Both antennas and the battery leads of a quadcopter are held at its tail by one mount, 400 a year, which stands on a deck between two 6 mm posts at (±14, 154) mm from the craft's centre, under a plate 24 mm above the deck. The video antenna's SMA socket, with flange screws 12.2 mm apart, sits at y = 175, 10 mm up, and leans back 45°; a control antenna with a 4 mm barrel lies across at y = 182, 4 mm up, bound to the deck by two cable ties at x = ±12, and both antennas' thin coaxial leads arrive along the deck from the front. Four battery leads 5.3 mm thick cross at x = ±5.5 in two layers, the lower resting 10.5 mm up, and a cable tie pulls them down at y = 146.

So many directions in one small block suit printing, and 400 a year needs no mould. PETG is stiff enough to hold the socket's screws.

Two sleeves, 9.6 mm outside and 6.4 mm inside, slide over the posts. They are 23.6 mm high, so the plate above traps them with 0.4 mm of play and the mount needs no screws of its own. The cable tie over the leads also holds it down.

A flat saddle carries the leads, and a 45° face behind it takes the socket, with 1.8 mm pilot holes for tapping screws. The control antenna drops into an open groove 4.3 mm wide, which places it; its two ties hold it down. The coaxial leads run through a tunnel 7 mm wide, whose gabled 45° roof prints without support while the mount stands on its deck face.

The model, in build123d:

```python
"""Tail mount. Slides over the tail standoffs; carries both antennas and a saddle for the battery leads. Drawn where it sits, on z = 0."""

from build123d import *

SIDES = (1, -1)
BASE_T = 2.5
ARM_T = 8
CENTRE_T = 2
CAP_HEAD = {2: (3.8, 2, 1.5), 4: (7, 4, 3)}  # ISO 4762: across, high, key
BASE_Z = CAP_HEAD[4][1]
ARM_Z = BASE_Z + BASE_T
CENTRE_Z = ARM_Z + ARM_T
DECK_Z = CENTRE_Z + CENTRE_T
LONG_STANDOFF = 34
SHORT_STANDOFF = LONG_STANDOFF - ARM_T - CENTRE_T
TAIL_POST = (14, 154)
MOUNT_SLEEVE, MOUNT_BORE, MOUNT_W, MOUNT_TUNNEL, MOUNT_WALL, MOUNT_TOP, MOUNT_BACK = 9.6, 6.4, 20, 7, 3, 29.5, 179
MOUNT_PLAY = 0.4  # under the top plate
SADDLE_FROM = 143
SADDLE_TO = 163
SADDLE_Z = 27
SMA_Y = 175
SMA_Z = 26.5
SMA_HOLE = 4.6
SMA_SCREWS = 12.2
SMA_PILOT = 1.8
ANTENNA_LEAN = 45
WHISKER_Y = 182
WHISKER_Z = 20.5
BARREL_D = 4
CRADLE_D = 4.3
CRADLE_WALL = 1.4
ON_FLOOR = (Align.CENTER, Align.CENTER, Align.MIN)


def pair(x, y):
    return [(side * x, y) for side in SIDES]


SMA_PLACE = Location((0, SMA_Y, SMA_Z), (-ANTENNA_LEAN, 0, 0))

post_x, post_y = TAIL_POST
top, roof, saddle = MOUNT_TOP - DECK_Z, SMA_Y + SMA_Z - DECK_Z, SADDLE_Z - DECK_Z
cradle_z, cradle_half = WHISKER_Z - DECK_Z + (CRADLE_D - BARREL_D) / 2, CRADLE_D / 2 + CRADLE_WALL
with BuildPart() as mount:
    with BuildSketch(Plane.YZ):
        Polygon((SADDLE_FROM, 0), (MOUNT_BACK, 0), (MOUNT_BACK, roof - MOUNT_BACK), (roof - top, top), (roof - top - MOUNT_WALL, top),
                (SADDLE_TO, saddle), (SADDLE_FROM, saddle), align=None)
    extrude(amount=MOUNT_W / 2, both=True)
    with BuildSketch(Plane.YZ):
        with Locations((WHISKER_Y, 0)):
            Rectangle(2 * cradle_half, cradle_z + 1, align=(Align.CENTER, Align.MIN))
        with Locations((WHISKER_Y, cradle_z)):
            Circle(CRADLE_D / 2, mode=Mode.SUBTRACT)
            Rectangle(CRADLE_D, CRADLE_D, align=(Align.CENTER, Align.MIN), mode=Mode.SUBTRACT)
    extrude(amount=MOUNT_W / 2, both=True)
    with Locations(*pair(post_x, post_y)):
        Cylinder(MOUNT_SLEEVE / 2, SHORT_STANDOFF - MOUNT_PLAY, align=ON_FLOOR)
        Hole(MOUNT_BORE / 2)
    with BuildSketch(Plane.XZ.offset(-WHISKER_Y - cradle_half)):  # way for the two coaxial leads
        half = MOUNT_TUNNEL / 2
        Polygon((-half, 0), (half, 0), (half, cradle_z + 1.5), (0, cradle_z + 1.5 + half), (-half, cradle_z + 1.5), align=None)
    extrude(amount=WHISKER_Y + cradle_half - SADDLE_FROM, mode=Mode.SUBTRACT)
    with Locations((0, WHISKER_Y + MOUNT_WALL, 0)):
        Box(MOUNT_TUNNEL, 2 * (WHISKER_Y + MOUNT_WALL - MOUNT_BACK), top, align=ON_FLOOR, mode=Mode.SUBTRACT)
    with Locations(Pos(0, 0, -DECK_Z) * SMA_PLACE):
        Hole(SMA_HOLE / 2, 10)
        with Locations(*pair(SMA_SCREWS / 2, 0)):
            Hole(SMA_PILOT / 2, 7)

result = mount.part
```
